The front of a small indoor robot rests on a beam with a castor at each end. The beam rocks 3 degrees each way, and this part is what it rocks on.

Datum is the midpoint between two steel lugs, with the axis running lengthwise. The lugs are 10 thick, with inner faces at ±54.5 and reamed 16 mm holes. Between them the beam carries two plastic bushes of 16 mm bore, each reaching from 42 to 54 from the datum.

With a full tray 900 N rests here; allow three times that for door thresholds. The castors' swivels stand abreast of the datum and their wheels trail by 38 mm, so the load comes up that far behind the datum, or ahead of it in reverse. The part goes in from the rear and must come out again for service. A wall stands 29 mm behind the rear lug; its notch, 30 wide and from 15 below the axis to 11 above, is the way in. Ahead of the front lug 41 mm are free. Dry floors, wiped down at times. 200 a year.

Three times 900 N is 2,700 N. It acts 38 mm off the middle, and the lugs' middles are 119 mm apart, so the nearer lug takes 2,700 x 97.5 / 119, or 2,210 N. From the middle of a lug to the middle of its bush is 11.5 mm, so the bending is 25.4 N m. On a 15.95 mm shaft that gives 64 MPa, which C45 carries easily. The 16 mm holes set the diameter, and the 0.05 of play lets the beam rock freely.

It is turned from bar and zinc plated. A head 20 across and 3 thick bears on the rear lug. At the front a groove 15.2 in diameter takes a standard circlip, with 0.6 of end play over the 129 mm grip. Once the clip is off, it comes out rearward through the notch, which the head clears by 1 mm at the top.

The tip reaches 4 mm past the lug and has a 1 mm chamfer to find the bushes. A centre hole supports that end in the lathe.

The part in CadQuery (millimetres):

```python
"""Rocker pin."""

import math
import cadquery as cq

PLAY, END_PLAY = 0.05, 0.6  # of a pin: in its bush, under its circlip
SIDE_PLAY = 0.5  # on each side, in a welded and coated fork
BUSH_FLANGE = 1
CENTRE_HOLE = 2.5  # depth, 60 deg


def tan(a):
    return math.tan(math.radians(a))


def spun(*corners):
    """A solid of revolution about z through corners (radius, z)."""
    return cq.Workplane("XZ").polyline(corners).close().revolve(360, (0, 0, 0), (0, 1, 0))


def ring(bore, outside, length):
    return cq.Workplane("XY").circle(outside / 2).circle(bore / 2).extrude(length)


def centred(end):
    """The corners of a centre hole in a turned piece's lower end."""
    return [(0, end + CENTRE_HOLE), (CENTRE_HOLE * tan(30), end)]


BEAM_W = 106
ROCK_PIN = 16
LUG_GAP, LUG_T = BEAM_W / 2 + BUSH_FLANGE + SIDE_PLAY, 10
CLIPS = {10: (9.6, 1), 12: (11.5, 1), 16: (15.2, 1), 25: (23.9, 1.2)}  # DIN 471: groove, thickness
ROCK_GRIP = 2 * (LUG_GAP + LUG_T)
PIN_HEAD, PIN_TAIL = 3, 4


def pin_line(d, grip):
    """From the tip to the head; the head bears at z = 0."""
    r, tip = (d - PLAY) / 2, -grip - PIN_TAIL
    return [(r - 1, tip), (r, tip + 1), (r, 0), (d / 2 + 2, 0), (d / 2 + 2, PIN_HEAD - 0.5), (d / 2 + 1.5, PIN_HEAD)]


def pin_groove(d, grip):
    return -grip - END_PLAY - CLIPS[d][1] - 0.05, -grip - END_PLAY + 0.05, CLIPS[d][0]


d = ROCK_PIN
grip = ROCK_GRIP

low, high, groove = pin_groove(d, grip)
pin = spun(*centred(-grip - PIN_TAIL), *pin_line(d, grip), (0, PIN_HEAD))
pin = pin.cut(ring(groove, 2 * d, high - low).translate((0, 0, low)))

result = pin
```
